Under the rear of a drone's wing the box fuselage needs something to keep its walls upright and apart: rubber bands pull the wing down on the walls' top edges with about 250 N in all.
- Walls: inner faces 97 mm each side of centre, 5 mm thick, with slots 5.2 mm wide that start 114.9 mm above the belly's inner face and are open at the top.
- Belly: 5 mm thick, with two slots 20.2 mm long across the aircraft, centred 73 mm each side.
- The wing's underside is 124.9 mm above the belly's inner face.
- All the cooling air from the nose passes here, to outlets of 1,200 mm² farther back.
- No cargo reaches it.
- It is glued in by hand, without a jig, and should weigh as little as possible. 1,200 a year.

The walls carry the bands' pull down their own edges; this piece only has to stop them from leaning or bowing. A ring does that, and the middle can go.

I cut it from 5 mm foam-core board on a steel-rule die. The rim is 16 mm wide at the sides and top and 10 mm at the bottom, where the belly backs it. The opening is 162 × 98 mm, more than ten times the outlets' area, so it doesn't throttle the air. Its corners are cut off by 18 mm, which braces the ring where a square frame would fold.

Two tabs, 20 mm wide, drop into the belly. An ear at each top corner reaches 5 mm into the wall's slot and ends flush outside. Together they set the ring's place and keep it upright, and its side edges stop the walls from coming too close. Nothing on it stops them from spreading, as the ears slide straight out of the slots, so a turn of tape round walls and belly holds them against the ring while the glue sets. The top stays 0.5 mm below the wing, so the wing rests on the walls.

The model, in CadQuery:

```python
"""Bay former, drawn flat: Y points up from the belly's inner face, Z forward along the aircraft.

WING_Z, FLOOR_Z and EAR_Z are heights from the underside of the tape below the belly, 5.15 mm lower."""

import cadquery as cq

BOARD = 5  # fuselage, ribs, fin and elevons
TAPE = 0.15
WING_Z = 130
HALF_W = 102
INSIDE = HALF_W - BOARD
FLOOR_Z = TAPE + BOARD
FORMER_H = WING_Z - FLOOR_Z - 0.5
FORMER_TAB, FORMER_TAB_Y, EAR_Z = 20, 73, 120  # tabs into the belly; ears into the sides, under the wing


def former(half, height, corner):
    """A bulkhead whose cut corners leave room for glue."""
    return (
        cq.Workplane("XY")
        .box(2 * half, height, BOARD, centered=(True, False, False))
        .edges("|Z")
        .chamfer(corner)
    )


def keyed_former():
    """A bulkhead with two tabs for the belly and an ear for each side."""
    tabs = (
        cq.Workplane("XY")
        .rarray(2 * FORMER_TAB_Y, 1, 2, 1)
        .rect(FORMER_TAB, 2 * BOARD)
        .extrude(BOARD)
    )
    ears = (
        cq.Workplane("XY", origin=(0, EAR_Z - FLOOR_Z, 0))
        .box(2 * HALF_W, FLOOR_Z + FORMER_H - EAR_Z, BOARD, centered=(True, False, False))
    )
    return former(INSIDE, FORMER_H, 8).union(tabs).union(ears)


rim = 16
opening = former(INSIDE - rim, FORMER_H - rim - 10, 18).translate((0, 10, 0))
ring = keyed_former().cut(opening)

result = ring
```
